A robot's lift column rises and sinks through the top of a cabinet. Design the cover that closes the cabinet round it. Datum: the column's axis; x to the right, y to the back.

- The column is 125 mm square with 8 mm corner radii. Its left and right sides each have a groove, 48 mm wide and 12.5 mm deep, with a rail in the middle: 20 mm wide, its face 64.5 mm from the axis.
- It travels 100 mm/s past people's hands, so no finger may get in beside column or rails. It must not touch the cover.
- The cabinet's window reaches x ±205 and y -190 to 205. M4 threads: x ±220 at y -200, 10 and 216.
- A hose gland M50 stands at x -161, y -60.
- Room: x ±237, y -213 to 230.
- Fitters raise the cover along the column for service. 300 a year.

Nothing rests on this cover, so a flat sheet is enough: 1.5 mm DC01, laser-cut, 470.6 x 440 mm. It laps the window by at least 22 mm on every side, which gives the six screws their land.

The real work is in the opening. A square hole would leave the two grooves open, 14 mm wide on each side of a rail: a finger's way in. So the cut follows the column's outline into the grooves and round the rails at 3 mm distance. Four tongues, 8 mm wide, reach in beside the rails and fill that gap.

A laser cuts this contour as cheaply as a plain one, and the 2 mm radii in it keep the tongues free of sharp inner corners.

The gland gets a 50.5 mm hole and the screws 4.5 mm. The sheet stays in one piece, so it goes on over the column's end before anything wider is mounted there.

The model, in build123d:

```python
"""Roof."""

import math
from build123d import *

CLEARANCE = {3: 3.4, 4: 4.5, 5: 5.5, 6: 6.6, 8: 9, 10: 11, 12: 13.5}
COLUMN = 125
COLUMN_R = 8
GROOVE_W = 48
GROOVE_DEPTH = 12.5
RAIL_W = 20
RAIL_H = 17.5
RAIL_SEAT = 3
RAIL_X = COLUMN / 2 - GROOVE_DEPTH - RAIL_SEAT
CAB_W = 520
CAB_BACK = 228
HOOP = 30
SKIN_T = 2
PANEL_T = 1.5
WELD_GAP = 0.2
HOOP_X = CAB_W / 2 - HOOP / 2
SKIN_X = round(HOOP_X - math.sqrt((HOOP / 2) ** 2 - (HOOP / 2 - SKIN_T) ** 2) - WELD_GAP, 1)
ROOF_FRONT = -212
ROOF_SCREWS = (220, (-200, 10, 216))
ROOF_PLAY = 3
GLAND_AT, GLAND_M = (-161, -60), 50
DOWN = (Align.CENTER, Align.CENTER, Align.MAX)


def R(radius):
    """A corner that is rounded."""
    return "round", radius


def corners(x, y, at=(0, 0)):
    return [(at[0] + a * x, at[1] + b * y) for a, b in ((1, 1), (-1, 1), (-1, -1), (1, -1))]


def eased(before, corner, after, how):
    """The points that take a corner's place: itself, a chamfer's ends, or an arc's ends and middle."""
    if how is None:
        return [corner]
    u, v = (before - corner).normalized(), (after - corner).normalized()
    if how[0] == "chamfer":
        return [corner + u * how[1], corner + v * how[1]]
    half = math.radians(u.get_angle(v)) / 2
    middle = corner + (u + v).normalized() * (how[1] / math.sin(half) - how[1])
    return [corner + u * (how[1] / math.tan(half)), middle, corner + v * (how[1] / math.tan(half))]


def outline(points, plane=Plane.XY):
    """The face within corners (x, y) or (x, y, R(..))."""
    spots, edges = [Vector(p[0], p[1]) for p in points], []
    runs = [eased(spots[k - 1], spots[k], spots[(k + 1) % len(spots)], p[2] if len(p) > 2 else None) for k, p in enumerate(points)]
    for run, following in zip(runs, runs[1:] + runs[:1]):
        if len(run) > 1:
            edges.append(Edge.make_three_point_arc(*run) if len(run) == 3 else Edge.make_line(*run))
        if (run[-1] - following[0]).length > 1e-6:
            edges.append(Edge.make_line(run[-1], following[0]))
    return plane * Face(Wire(edges))


def on(spots, z=0, under=False):
    """Places on a level face, looking up or down."""
    return [Pos(x, y, z) * Rot(180 * under, 0, 0) for x, y in spots]


def drill(places, diameter, depth):
    with Locations(*places):
        Cylinder(diameter / 2, depth, align=DOWN, mode=Mode.SUBTRACT)


def block(size, at=(0, 0, 0), radius=0, mode=Mode.ADD):
    """A box that stands on its place, with round upright edges if it has a radius."""
    extrude(outline([(*p, R(radius) if radius else None) for p in corners(size[0] / 2, size[1] / 2, at)], Plane.XY.offset(at[2])), amount=size[2], dir=(0, 0, 1), mode=mode)


def mirrored(half):
    """A whole outline from the corners of its right half."""
    return half + [(-p[0], *p[1:]) for p in half[::-1]]


def roof_screws():
    return [(side * ROOF_SCREWS[0], y) for side in (1, -1) for y in ROOF_SCREWS[1]]


def roof_opening():
    """It follows the column into its grooves, so that no finger gets in beside the rails."""
    h, wall, floor, rail, top = COLUMN / 2 + ROOF_PLAY, GROOVE_W / 2 - ROOF_PLAY, RAIL_X + RAIL_SEAT + ROOF_PLAY, RAIL_W / 2 + ROOF_PLAY, RAIL_X + RAIL_H + ROOF_PLAY
    quarter = [(h, h, R(COLUMN_R + ROOF_PLAY)), (h, wall, R(2)), (floor, wall, R(2)), (floor, rail, R(2)), (top, rail, R(2))]
    return outline(mirrored(quarter + [(x, -y, how) for x, y, how in quarter[::-1]]))


with BuildPart() as roof:
    block((2 * SKIN_X - 4, CAB_BACK - ROOF_FRONT, PANEL_T), (0, (CAB_BACK + ROOF_FRONT) / 2, 0), 4)
    extrude(roof_opening(), amount=PANEL_T, dir=(0, 0, 1), mode=Mode.SUBTRACT)
    drill(on(roof_screws(), PANEL_T), CLEARANCE[4], PANEL_T)
    drill(on([GLAND_AT], PANEL_T), GLAND_M + 0.5, PANEL_T)

result = roof.part
```
